- Closes the rear housing of a 76 mm servo motor, backs the rear bearing's spring and carries the encoder.
- Datum: the housing's rear face and the shaft axis.
- Housing: bore 32.02, with 0.7 mm of plain length between its mouth chamfer and a relief; four M3 threads on a 51 circle at 45°.
- Wave washer, 31.6 x 26.4: bears on the bearing 3.0 ahead of the face and needs 1.6 of height to give 50 N.
- Shaft: 10 diameter, turning.
- Encoder base: underside 5.5 behind the face, pilot 19.9, two M3 screws on a 57 circle at 0° and 180°.
- Cover: front edge 4.6 behind the face on a gasket 0.8 thick, to be squeezed to 0.6. Its four M3 screws pass through at (32, 20.3) and quarter turns, into the housing. The plate also centres it, by four bosses inside it whose inner sides touch a 64.7 circle.
- Outline: within the 76 square, clear of corner recesses 26 from the axis.
- Splash-tight joint to the housing; 85 °C. 12,000 a year.

One piece has to join five neighbours on one axis, and at 12,000 a year a die casting in A380 gives the shape, with faces, fits and holes machined.

The rim is 4 mm thick. A 31.96 mm spigot enters the housing and reaches 1.4 mm forward, which leaves the washer its 1.6 mm. On the other side a round pad, 64.2 mm across, rises 1.5 mm to the encoder's level and centres the cover to 0.3 mm, so that its screws find their threads. Its 20 mm bore takes the encoder's pilot.

Solid, the middle would be 5.5 mm thick beside a 4 mm rim. I core a ring from the front and hollow the spigot, so both places have 3 mm walls; bosses remain round the screws.

An O-ring groove 0.75 mm deep squeezes a 1 mm cord by a quarter. Cast lands 0.6 mm high at the cover screws stop the gasket at its height. The shaft hole is 11 mm at its narrowest, 0.5 mm clear all round. The outline lies 0.2 mm inside the 76 mm square on each side.

CAD program (build123d, mm):

```python
"""Encoder plate."""

import math
from functools import cache
from build123d import *

FRAME = 76
HALF = FRAME / 2
RECESS, RECESS_R, LOBE_R = 26, 6, 3  # corner recesses: wall from the axis, root and edge radius
FRONT_L = 19
STACK_L = 22
REAR_L = 25
PLATE_T = 4
GASKET_GAP = 0.6
X_STACK = FRONT_L
X_REAR = X_STACK + STACK_L
X_PLATE = X_REAR + REAR_L
STOCK = 0.5  # machining stock
CORE_DRAFT = 2
PIN_DRAFT = 3
LEAD_IN = 0.4
O_GROOVE_W = 1.5
O_GROOVE_H = 0.75
PLATE_O_RING = 62
COVER_SCREW_AT = (32, 20.3)
BLEND_R = 0.6
M3_HOLE = 3.4
REAR_BEARING = (12, 32, 10)  # 6201
X_REAR_BEARING = 53
WAVE_H = 1.6
PLATE_INSET = 0.2
PLATE_PAD_D, PLATE_PAD_H, PLATE_HOLE, PLATE_LAND_D = 64.2, 1.5, 11, 5
PLATE_SPIGOT_D, PLATE_SPIGOT_BORE, PLATE_RELIEF_D = 31.96, 26, 36
PLATE_SPIGOT_H = X_PLATE - X_REAR_BEARING - REAR_BEARING[2] - WAVE_H
PLATE_SCREW_PCD = 51
CSK_D = 6.8
PLATE_SCREW_ANGLES = (45, 135, 225, 315)
BASE_PILOT_D = 20
BASE_SCREW_PCD = 57


def level(z):
    return Plane.XY.offset(z)


def turn(point, angle):
    c, s = math.cos(math.radians(angle)), math.sin(math.radians(angle))
    return (point[0] * c - point[1] * s, point[0] * s + point[1] * c, *point[2:])


def fourfold(*points):
    return [turn(p, a) for a in (0, 90, 180, 270) for p in points]


def on_circle(pcd, angles):
    return [turn((pcd / 2, 0), a) for a in angles]


def rounded(corners, plane=Plane.XY):
    """A face from corners (x, y, radius)."""
    with BuildSketch(plane) as face:
        Polygon(*[c[:2] for c in corners], align=None)
        for radius in sorted({c[2] for c in corners} - {0}):
            spots = [Vector(c[:2]) for c in corners if c[2] == radius]
            fillet([v for v in face.vertices() if any((Vector(v) - s).length < 1e-4 for s in spots)], radius)
    return face.sketch


def half_section(*points):
    """A face from points (r, z), to revolve about z."""
    with BuildSketch(Plane.XZ) as face:
        Polygon(*points, align=None)
    return face.sketch


def band(r0, r1, z0, z1):
    return half_section((r0, z0), (r1, z0), (r1, z1), (r0, z1))


def cone(d, z0, z1, draft):
    """Half section of a drafted pin or boss, d across at z0; a positive draft narrows it toward z1."""
    return half_section((0, z0), (d / 2, z0), (d / 2 - abs(z1 - z0) * math.tan(math.radians(draft)), z1), (0, z1))


def pin(d, z0, z1, draft):
    with BuildPart() as solid:
        revolve(cone(d, z0, z1, draft), Axis.Z)
    return solid.part


def at_level(points, z):
    return [(x, y, z) for x, y in points]


def frame_corners(half=HALF, recess=RECESS, root=RECESS_R, edge=LOBE_R):
    return fourfold((half, recess, edge), (recess, recess, root), (recess, half, edge))


COVER_SCREWS = fourfold(COVER_SCREW_AT)
PLATE_SCREWS = on_circle(PLATE_SCREW_PCD, PLATE_SCREW_ANGLES)
BASE_SCREWS = on_circle(BASE_SCREW_PCD, (0, 180))


def inside_corners(part, within):
    """The sharp hollow edges that lie within a radius of the axis."""
    sides, found = {}, []
    for face in part.faces():
        for edge in face.edges():
            sides.setdefault(edge, []).append(face)
    for edge, faces in sides.items():
        at = edge.position_at(0.5)
        if len(faces) == 2 and math.hypot(at.X, at.Y) < within:
            a, b = (face.normal_at(at) for face in faces)
            if a.dot(b) < 0.9 and part.is_inside(at + (a - b).normalized() * 0.05):
                found.append(edge)
    return found


@cache
def plate_casting():
    face, top = -STOCK, PLATE_T + PLATE_PAD_H + STOCK
    relief_in, relief_out, relief = PLATE_RELIEF_D / 2, PLATE_O_RING / 2 - 1.7, PLATE_T - 1.5
    with BuildPart() as casting:
        extrude(rounded(frame_corners(HALF - PLATE_INSET, RECESS - PLATE_INSET), level(face)), amount=PLATE_T - face, taper=CORE_DRAFT)
        add(pin(PLATE_PAD_D, PLATE_T, top, PIN_DRAFT))
        with Locations(COVER_SCREWS):  # lands on which the cover is screwed down; they limit the gasket's squeeze
            add(pin(PLATE_LAND_D, PLATE_T, PLATE_T + GASKET_GAP, 6))
        add(pin(PLATE_SPIGOT_D + 2.4 * STOCK, face, face - PLATE_SPIGOT_H, PIN_DRAFT))
        # Cored from the front, which keeps its wall even
        revolve(half_section((relief_in, face), (relief_out, face), (relief_out - 0.3, relief), (relief_in + 0.3, relief)), Axis.Z, mode=Mode.SUBTRACT)
        with Locations(PLATE_SCREWS + BASE_SCREWS):
            add(pin(8.4, face, relief + 0.5, -6))
        add(pin(PLATE_SPIGOT_BORE, face - PLATE_SPIGOT_H, 1, 6), mode=Mode.SUBTRACT)
        fillet([e for e in inside_corners(casting.part, PLATE_O_RING / 2) if e.center().Z > face], BLEND_R)
        add(pin(PLATE_HOLE, 1, PLATE_T + STOCK, -6), mode=Mode.SUBTRACT)
        add(pin(BASE_PILOT_D - 2.4 * STOCK, PLATE_T + STOCK, top, -6), mode=Mode.SUBTRACT)
    return casting.part


spigot, top, pilot, c = PLATE_SPIGOT_D / 2, PLATE_T + PLATE_PAD_H, BASE_PILOT_D / 2, LEAD_IN
with BuildPart() as plate:
    add(plate_casting())
    # Front face, spigot and O-ring groove
    revolve(half_section((0, -PLATE_SPIGOT_H), (spigot - 0.3, -PLATE_SPIGOT_H), (spigot, 0.3 - PLATE_SPIGOT_H), (spigot, 0), (55, 0), (55, -4), (0, -4)), Axis.Z, mode=Mode.SUBTRACT)
    revolve(band(PLATE_O_RING / 2, PLATE_O_RING / 2 + O_GROOVE_W, 0, O_GROOVE_H), Axis.Z, mode=Mode.SUBTRACT)
    # Encoder face and pilot
    revolve(half_section((0, PLATE_T), (pilot, PLATE_T), (pilot, top - c), (pilot + c, top), (HALF, top), (HALF, top + 2), (0, top + 2)), Axis.Z, mode=Mode.SUBTRACT)
    with Locations(at_level(PLATE_SCREWS, top)):
        CounterSinkHole(M3_HOLE / 2, CSK_D / 2, counter_sink_angle=90)
    with Locations(COVER_SCREWS):
        Hole(M3_HOLE / 2)
    with Locations(BASE_SCREWS):
        Hole(3 / 2)

result = plate.part
```
